Design the strap that keeps the front of a shoe on the toe plate of a wearable leg frame.

- The plate is about 123 mm wide. Underneath it has a crosswise channel, 39 mm wide and 2 mm deep, whose lower face is 3 mm above the floor.
- The buckle sits on top of the shoe. It is made for 38 mm webbing, and its two 4 mm bars lie 32 mm apart, 67 mm above the floor.
- One side of the buckle stays fixed. The other is pulled tight by hand and must let out by 40 mm for a thicker shoe.
- When the leg swings, the strap helps to lift about 1 kg at up to 5 g: 50 N.
- Two a suit, 24 a year. Indoor floors.

The channel and the buckle both point to webbing 38 mm wide and 2 mm thick. It fills the channel's depth, so nothing stands out below the plate. At 50 N it carries 0.7 MPa.

The loop runs flat under the plate, turns up with a tight 3 mm bend, 2 to 3 mm clear of each edge, and curves in over the shoe on a 44 mm radius. From bar to bar that takes about 308 mm.

One end folds round its bar and lies back 57 mm, one and a half widths, for a box of stitching. The other folds back as a 70 mm tail, so 30 mm remains to grip after letting out 40. Flat, the strap is about 454 mm long, laser-cut from the roll. It has no holes, as it can be bonded in the channel.

CAD program (FreeCAD, mm):

```python
"""Toe strap, as worn.

The origin is in the middle of the webbing, just under the sewn end's bar and 64 mm above the floor.
x points across the foot, y down to the floor, and z along the foot.
"""

import math
import FreeCAD as App
import Part
from FreeCAD import Vector


def polar(radius, angle):
    return Vector(radius * math.cos(math.radians(angle)), radius * math.sin(math.radians(angle)), 0)


WEBBING = 38
WEBBING_THICK = 2
BUCKLE_GAP, BUCKLE_BAR = 32, 4  # the distance and the diameter of a buckle's two bars
STRAP_FOLD, SEWN_LAP = (BUCKLE_BAR + WEBBING_THICK) / 2, 1.5  # the radius of the fold round a bar; a sewn end laps by this many widths
FOOT_TAIL = 70
TREAD = 3


def band(path, thickness, width, at, heading):
    """A strip along z that starts at a point, toward the heading. path: lengths, and bends (radius of the middle, angle to the left)."""

    def end():
        across = polar(thickness / 2, heading - 90)
        return Part.LineSegment(at + across, at - across).toShape()

    sides = ([], [])
    first = end()
    for step in path:
        if isinstance(step, tuple):
            radius, angle = math.copysign(step[0], step[1]), step[1]
            centre = at + polar(radius, heading + 90)
            for edges, out in zip(sides, (thickness / 2, -thickness / 2)):
                points = [centre + polar(radius + out, heading - 90 + angle * k / 2) for k in range(3)]
                edges.append(Part.Arc(*points).toShape())
            at, heading = centre + polar(radius, heading - 90 + angle), heading + angle
        else:
            for edges, out in zip(sides, (thickness / 2, -thickness / 2)):
                start = at + polar(out, heading - 90)
                edges.append(Part.LineSegment(start, start + polar(step, heading)).toShape())
            at = at + polar(step, heading)
    face = Part.Face(Part.Wire(sides[0] + [end()] + sides[1][::-1] + [first]))
    face.translate(Vector(0, 0, -width / 2))
    return face.extrude(Vector(0, 0, width))


# A loop from its buckle on top, round under the foot and back.
half, floor, height = 65, TREAD, 64
top, bottom = (half - 21, 90), (3, 90)
side, run = height - floor - WEBBING_THICK / 2 - top[0] - bottom[0], 21 - BUCKLE_GAP / 2
path = [run, top, side, bottom, 2 * (half - bottom[0]), bottom, side, top, run]

# The ends are folded round the buckle's bars, and lie back on the strap's outside: a sewn lap and a tail.
fold = (STRAP_FOLD, -180)
outer = top[0] + 2 * STRAP_FOLD
lap_angle = math.degrees((SEWN_LAP * WEBBING - run) / outer)
tail_angle = math.degrees((FOOT_TAIL - run) / outer)
path = [(outer, -lap_angle), run, fold] + path + [fold, run, (outer, -tail_angle)]

start = Vector(run, top[0], 0) + polar(outer, lap_angle - 90)
result = band(path, WEBBING_THICK, WEBBING, start, lap_angle - 180)
Part.show(result)
```
